This small nut holds a diving valve's handwheel on its stem, through a spring. Heights are from the shoulder at the top of the stem's 6.4 mm square.
- Stem: M5 thread from 1.6 to 13.1 mm. The nut tightens on the shoulder.
- Spring: 10.1 mm inside, 12.5 mm outside, about 29 N as fitted. It needs a seat at 13 mm and must stay centred.
- Handwheel core: its floor is at -0.8 mm and has a 6.5 mm square hole. If someone pulls the wheel up, the nut must stop it after 0.8 mm.
- The nut sits in a well 16 mm across whose rim is at 16.7 mm. It should not stand out.
- Tool: a flat screwdriver.
- Splashed with salt water; 5,000 a year.

One turned piece does three jobs. A 9.5 mm spigot fits inside the spring with 0.3 mm all round and keeps it centred. Its end tightens on the stem's shoulder, and is wide enough to catch the floor round the square hole when the wheel lifts 0.8 mm. A head 13.5 mm across covers the spring's end and still clears the well.

The head is 3 mm thick, with its underside 13 mm above the shoulder, so the spring's length is set by metal and not by how far the nut is turned. The total of 16 mm ends 0.7 mm below the rim.

The M5 hole goes right through. The stem stops at 13.1 mm and the 2 mm wide slot has its floor at 14.5 mm, so the screwdriver never lands on the stem.

It is turned and tapped from brass C360 bar, slotted and nickel-plated.

CAD program (FreeCAD, mm):

```python
"""Retaining nut."""

import FreeCAD as App
import Part
from FreeCAD import Vector

EDGE = 0.4
STEM_THREAD = 5
RETAINER_D, RETAINER_HEAD, RETAINER_SPIGOT_D, RETAINER_LENGTH = 13.5, 3, 9.5, 16
DRIVER_SLOT_WIDTH, DRIVER_SLOT_DEPTH = 2, 1.5

spigot = Part.makeCylinder(RETAINER_SPIGOT_D / 2, RETAINER_LENGTH - RETAINER_HEAD)
head = Part.makeCylinder(
    RETAINER_D / 2, RETAINER_HEAD, Vector(0, 0, RETAINER_LENGTH - RETAINER_HEAD)
)
nut = spigot.fuse(head).removeSplitter()

end_edges = [
    e
    for e in nut.Edges
    if min(abs(e.CenterOfMass.z), abs(e.CenterOfMass.z - RETAINER_LENGTH)) < 1e-4
]
nut = nut.makeChamfer(EDGE, end_edges)

bore = Part.makeCylinder(STEM_THREAD / 2, RETAINER_LENGTH)
slot = Part.makeBox(
    2 * RETAINER_D,
    DRIVER_SLOT_WIDTH,
    DRIVER_SLOT_DEPTH,
    Vector(-RETAINER_D, -DRIVER_SLOT_WIDTH / 2, RETAINER_LENGTH - DRIVER_SLOT_DEPTH),
)
nut = nut.cut(bore).cut(slot)

result = nut
Part.show(result)
```
